A stepper motor sticks out of the back of a robot's beam, next to the post that brings up the cables. It needs a cover against fingers and glue. Positions: sideways from the post's outer face, height from the motor's axis, depth from the beam's rear face.

- Motor: 56.4 mm square, centred 60 mm in, 29 mm deep, hot in use.
- Three posts with M4 threads in their ends, 40 mm deep: at 105 mm, heights +18 and -18; at 21 mm, height -18.
- Five cables of 3 to 5 mm come out of the post 11 mm in and must leave upward, side by side in depth, without chafing.
- A cable chain lies above height +40; stay below it.
- A technician removes it to reach the motor's lead.
- Yearly number: 200.

A five-sided pan is enough, because the beam and post close the open side. I cut it from 1.2 mm steel, bend up four walls and powder coat it. The long walls are bent first.

It is 120 x 64 mm outside. That leaves 2.6 mm above and below the motor and keeps the top 8 mm under the chain's limit. The back rests on the three posts, 40 mm out, so there is 11 mm of air behind the hot motor. The walls stop 0.3 mm short of the beam: the screws then pull the sheet onto the posts, not the rim onto the beam.

The cables leave through a slot in the top wall, 11 mm wide and 36 mm long, its long side running in depth so that they lie in a row. It is open at the wall's rim, where the post closes it once the cover is on. Three screws from behind release the cover, and the technician draws it straight back, off the posts and past the cables, which stay where they are. A closed slot for a grommet, 31 mm long, would leave 5.2 mm of sheet at the rim: the cover would stay threaded on the cables, and they have no slack for the 40 mm that it must come back to clear the posts.

Clip-on edge trim lines the slot's sides and its round inner end against chafing. It must be a low one, because the bend to the back begins 2 mm from the slot's inner end, and only a 3.9 mm strip of wall is left beside the slot. That strip is tack-welded to the short wall before coating.

The part in CadQuery (millimetres):

```python
"""Motor cover. Its origin is the middle of the back's outer face, on the motor's axis: X runs sideways from the post, Y up, Z toward the beam.

The constants for posts, cables and beam are places in the robot, where the post's outer face is x = -260, the beam's rear face y = 80 and the motor's axis z = 463.
"""

import cadquery as cq

THIN = 1.21
BEND_R = 1.5
CORNER_GAP = 0.4
CLEAR = {3: 3.4, 4: 4.5, 6: 6.6}
UPRIGHT_D = 80
BEAM_Z = 463
WIRE_X = -249
BOX_POST_L = 40
BOX_SIZE, BOX_X, BOX_POSTS = (120, 64, BOX_POST_L + THIN), -200, [(-155, BEAM_Z - 18), (-155, BEAM_Z + 18), (-239, BEAM_Z - 18)]  # X motor cover
BOX_WAY_Y, BOX_WAY_SIZE = 95.5, (11, 42)  # reaches beyond the rim, so that the cover draws off past the cables


def bent(width, length, high, thickness, radius):
    """Sheet on z = 0, bent up at -X and +X."""
    inside = (
        cq.Workplane("XY", origin=(0, 0, thickness))
        .box(width - 2 * thickness, length, high, centered=(True, True, False))
        .edges("|Y and <Z").fillet(radius)
    )
    return (
        cq.Workplane("XY")
        .box(width, length, high, centered=(True, True, False))
        .edges("|Y and <Z").fillet(radius + thickness)
        .cut(inside)
    )


def pan(width, length, high, thickness=THIN, radius=BEND_R):
    """Sheet on z = 0 with walls of the given height on all four sides; the X walls close the corners."""
    edge = radius + thickness
    walls = cq.Workplane("XY", origin=(0, 0, edge + 0.5))
    x_walls = walls.rarray(width - thickness, 1, 2, 1).rect(thickness, length).extrude(high - edge - 0.5)
    y_walls = (
        walls.rarray(1, length - thickness, 1, 2)
        .rect(width - 2 * (thickness + CORNER_GAP), thickness)
        .extrude(high - edge - 0.5)
    )
    return (
        bent(width, length - 2 * edge, high, thickness, radius)
        .union(bent(length, width - 2 * edge, high, thickness, radius).rotate((0, 0, 0), (0, 0, 1), 90))
        .union(x_walls)
        .union(y_walls)
    )


width, height, depth = BOX_SIZE
cover = pan(width, height, depth - 0.3)

post_holes = (
    cq.Workplane("XY")
    .pushPoints([(x - BOX_X, z - BEAM_Z) for x, z in BOX_POSTS])
    .circle(CLEAR[4] / 2)
    .extrude(THIN)
)
cover = cover.cut(post_holes)

# The strip left beside the open slot is tack-welded to the short wall
cable_way = (
    cq.Workplane("XZ", origin=(0, height / 2, 0))
    .center(WIRE_X - BOX_X, UPRIGHT_D + depth - BOX_WAY_Y)
    .slot2D(BOX_WAY_SIZE[1], BOX_WAY_SIZE[0], 90)
    .extrude(THIN)
)
cover = cover.cut(cable_way)

result = cover
```
